This outer wall closes one bay of a container's switch room, beside the entrance door. Depths are measured inward from the frame's outer face.

- The bay is 530 mm wide between two uprights and runs from the sill at 165 mm to the top rail at 2,010 mm above ground.
- Uprights and rail are 50 mm deep; the wall must stay within that depth.
- An earth terminal sits on its outside, 12 mm beside the bay's middle and 318 mm above ground. Its pad is 50 mm wide and 105 mm high. With plate and bolt heads it stands out 35.4 mm and must not project beyond the frame.
- Gusts of 30 m/s press on it with 551 Pa.
- Rain must not get in.
- 40 a year. Seven other walls of each container have the same depth and may share tooling.

Thin sheet over a bay 1,845 mm high needs stiffness, and the frame's 50 mm of depth is there to be used. The wall is 2 mm mild steel with upright corrugations, 39 mm deep overall. Eight walls a container, 320 a year, share one set of rolls; this one is cut to its own length.

The corrugations span from sill to rail. At 551 Pa the load is 0.292 N/mm. With a second moment of 239,000 mm⁴ the wall bows 5 x 0.292 x 1,845⁴ / (384 x 210,000 x 239,000) = 0.9 mm, even without help from its sides. The folds also give a little as the edge welds shrink, where flat sheet would buckle.

A valley lies at mid-width, with a flat of 76 mm for the 50 mm earth pad. Its outer face is 42 mm deep, so the bolt heads end 42 - 35.4 = 6.6 mm inside the frame's face.

The part in FreeCAD (millimetres):

```python
"""Room wall, drawn as seen from outside: X to the right from the bay's middle, Y up from the wall's mid-height (1,087.5 above ground), Z outward from the frame's outer face."""

import FreeCAD as App
import Part
from FreeCAD import Vector

SHEET = 2
SILL_TOP = 165
TUBE = 50
EAVES = 2060
WALL_TOP = EAVES - TUBE
DOOR_MULLION_X, BULK_MULLION_X = 545, 1125
MID_BAY_W = BULK_MULLION_X - DOOR_MULLION_X - TUBE
WAVE_PITCH = 295
WAVE_SLOPE = 70
WAVE_CREST = 6
WAVE_VALLEY = 43


def fold(points, t, length):
    """A sheet t thick, folded along its middle line and centred on the XZ plane; the inside radius is t."""
    normal = Vector(0, -1, 0)
    r = t
    ways = [(b - a).normalize() for a, b in zip(points, points[1:])]
    left, right, bends = [], [], {r: [], r + t: []}
    for p, before, after in zip(points, ways[:1] + ways, ways + ways[-1:]):
        mitre = normal.cross(before + after) * (t / 2 / (1 + before.dot(after)))
        left.append(p + mitre)
        right.append(p - mitre)
        turn = before.cross(after).dot(normal)
        if abs(turn) > 1e-6:
            bends[r if turn > 0 else r + t].append(p + mitre)
            bends[r + t if turn > 0 else r].append(p - mitre)
    outline = right + left[::-1]
    profile = Part.Face(Part.makePolygon(outline + outline[:1]))
    profile.translate(normal * (-length / 2))
    sheet = profile.extrude(normal * length)
    for radius, spots in bends.items():
        edges = [e for e in sheet.Edges if any((e.CenterOfMass - s).Length < 1e-4 for s in spots)]
        sheet = sheet.makeFillet(radius, edges)
    return sheet


def corrugate(width, foot, valley=0, top=WALL_TOP):
    """A wall from foot to top, with the middle of one valley at x = valley."""
    flat = WAVE_PITCH / 2 - WAVE_SLOPE
    wave = [(flat / 2, WAVE_VALLEY), (flat / 2 + WAVE_SLOPE, WAVE_CREST), (1.5 * flat + WAVE_SLOPE, WAVE_CREST), (WAVE_PITCH - flat / 2, WAVE_VALLEY)]
    line = [Vector(valley + k * WAVE_PITCH + x, 0, -depth) for k in range(-3, 3) for x, depth in wave]
    line = [point for point in line if abs(point.x) < width / 2]
    return fold([Vector(-width / 2, 0, line[0].z), *line, Vector(width / 2, 0, line[-1].z)], SHEET, top - foot)


result = corrugate(MID_BAY_W, SILL_TOP)
Part.show(result)
```
